In a punch press, this rod pushes the slide down from the crank pin, with up to 325 kN at the moment the overload device lets go; 60 are needed a year. Measured from the pin's centre, a cap meets it at a joint through that centre, clamping bronze shells 100 mm outside with 92 mm between their flanges; four M16 screws on 144 x 50 mm reach 26 mm into the rod, and two 8 mm dowels stand 72 mm to either side. Below, it takes an M52 x 3 adjusting screw whose tip moves between 83 and 123 mm from the centre and whose hexagon comes as near as 214 mm, and a bronze pad, 30 mm wide and 36 mm high, presses on that thread from the front at 180 mm, its outer face 52 mm from the axis under a plate with two M10 screws 62 mm apart.

The load is almost pure compression, but the big end has a complicated shape, so I cast the rod in ductile iron GJS-600 in sand, with 2 degrees of draft from the middle plane.

The shank is 84 mm in diameter and ends 210 mm below the pin, just clear of the hexagon. Its thread is 132 mm long, which leaves at least 84 mm of full thread engaged with the screw at its lowest. Above it an undercut of 53 mm lets the threading tool run out. This is the weakest ring: 325 kN / 3,336 mm² = 97 N/mm².

The lugs are 184 mm across and 48 mm deep, enough for M16 threads 33 mm long with a closed floor. At the joint, 14 mm of iron remains between bore and thread.

A boss at the front has its face 50 mm from the axis. The pad stands 2 mm proud of it, so the plate presses on the pad before it can touch the rod.

The model, in CadQuery:

```python
"""Connecting rod."""

import cadquery as cq

RIGHT, LEFT = SIDES = (-1, 1)
SHELL_D = 100
BIG_END_W, ROD_LUG, ROD_BOLTS, ROD_TAP, ROD_DOWEL = 92, 184, (144, 50), (16, 33), (8, 20)
CAST_DRAFT = 2
ROD_LUG_H = 48
ROD_SHOULDER = 62
ROD_NECK = (50, 72)
ROD_D, ROD_END, ROD_THREAD_L, ROD_RELIEF = 84, 210, 132, 8
LOCK_DROP, LOCK_X, LOCK_PLATE, LOCK_BOLT_PITCH = 180, 50, (84, 44, 20), 62
LOCK_BOSS = (48, 40)
LOCK_TAP = (10, 24)
PAD_L = 36
PAD_W = 30
PAD_PLAY = 0.3
BALL_THREAD = 52
METRIC = {10: 1.5, 16: 2}  # thread pitches


def drill(body, d, depth, seat, places):
    return body.cut(seat.pushPoints(places).circle(d / 2).extrude(-depth))


def tap(body, m, depth, seat, places):
    """A metric thread; a blind one is drilled three pitches deeper."""
    body = drill(body, m, depth, seat, places)
    return drill(body, round(m - METRIC[m] + 0.01, 1), depth + 3 * METRIC[m], seat, places)


ROD_SIDE = [(ROD_LUG / 2, -ROD_LUG_H, 10), (ROD_SHOULDER, -ROD_LUG_H, 12), (ROD_NECK[0], -ROD_NECK[1], 6)]
ROD_HOLES = [(i * ROD_BOLTS[0] / 2, j * ROD_BOLTS[1] / 2) for i in SIDES for j in SIDES]
ROD_DOWELS = [(s * ROD_BOLTS[0] / 2, 0) for s in SIDES]
LOCK_BOLTS = [(s * LOCK_BOLT_PITCH / 2, 0) for s in SIDES]

JOINT = cq.Workplane("XY")
LOCK_SEAT = cq.Workplane(cq.Plane(origin=(-LOCK_X, 0, -LOCK_DROP), xDir=(0, -1, 0), normal=(-1, 0, 0)))

# One half as cast, with draft from the middle plane
side = [(ROD_LUG / 2, 10)] + [(u, v) for u, v, r in ROD_SIDE]
points = [(-u, v) for u, v in side] + side[::-1]
outline = cq.Sketch().polygon(points + points[:1])
for u, v, r in ROD_SIDE:
    for s in SIDES:
        outline = outline.reset().vertices(cq.selectors.NearestToPointSelector((s * u, v, 0))).fillet(r)
outline = outline.reset()

big_end = (
    cq.Workplane("XZ")
    .placeSketch(outline)
    .extrude(BIG_END_W / 2, both=True, taper=CAST_DRAFT)
    .cut(cq.Workplane("XY").box(2 * ROD_LUG, 2 * ROD_LUG, ROD_LUG, centered=(True, True, False)))
)

shank = cq.Workplane("XY", origin=(0, 0, -ROD_END)).circle(ROD_D / 2).extrude(ROD_END - SHELL_D / 2)
boss = (
    cq.Workplane("XZ")
    .center((LOCK_BOSS[1] - 4) / 2 - LOCK_X, -LOCK_DROP)
    .rect(LOCK_BOSS[1] + 4, LOCK_BOSS[0])
    .extrude(LOCK_PLATE[0] / 2, both=True, taper=CAST_DRAFT)
)

# The fillet runs where the shank meets the neck
reach = ROD_D / 2 + 2
rod_casting = (
    big_end.union(shank)
    .edges(
        cq.selectors.BoxSelector(
            (-reach, -reach, -ROD_NECK[1] - 2), (reach, reach, -ROD_NECK[1] + 4), boundingbox=True
        )
    )
    .fillet(3)
    .union(boss)
)

ROD_INSIDE = [(BALL_THREAD / 2 + 1, -ROD_END), (BALL_THREAD / 2, 1 - ROD_END), (BALL_THREAD / 2, ROD_THREAD_L - ROD_END)]
ROD_UNDERCUT = [
    ((BALL_THREAD + 1) / 2, ROD_THREAD_L - ROD_END),
    ((BALL_THREAD + 1) / 2, ROD_THREAD_L + ROD_RELIEF - ROD_END),
]
bore = (
    cq.Workplane("XZ")
    .polyline([(0, -ROD_END), *ROD_INSIDE, *ROD_UNDERCUT, (0, ROD_THREAD_L + ROD_RELIEF - ROD_END)])
    .close()
    .revolve(360, (0, 0, 0), (0, 1, 0))
)

part = (
    rod_casting
    .cut(cq.Workplane("XZ").circle(SHELL_D / 2).extrude(BIG_END_W, both=True))
    .cut(bore)
    .cut(LOCK_SEAT.rect(2 * ROD_D, 2 * LOCK_BOSS[0]).extrude(LOCK_X))
)
part = tap(part, *LOCK_TAP, LOCK_SEAT, LOCK_BOLTS)
part = part.cut(LOCK_SEAT.slot2D(PAD_L + PAD_PLAY, PAD_W + PAD_PLAY, 90).extrude(-LOCK_X))
part = tap(part, *ROD_TAP, JOINT, ROD_HOLES)
part = drill(part, ROD_DOWEL[0], ROD_DOWEL[1] / 2, JOINT, ROD_DOWELS)

result = part
```
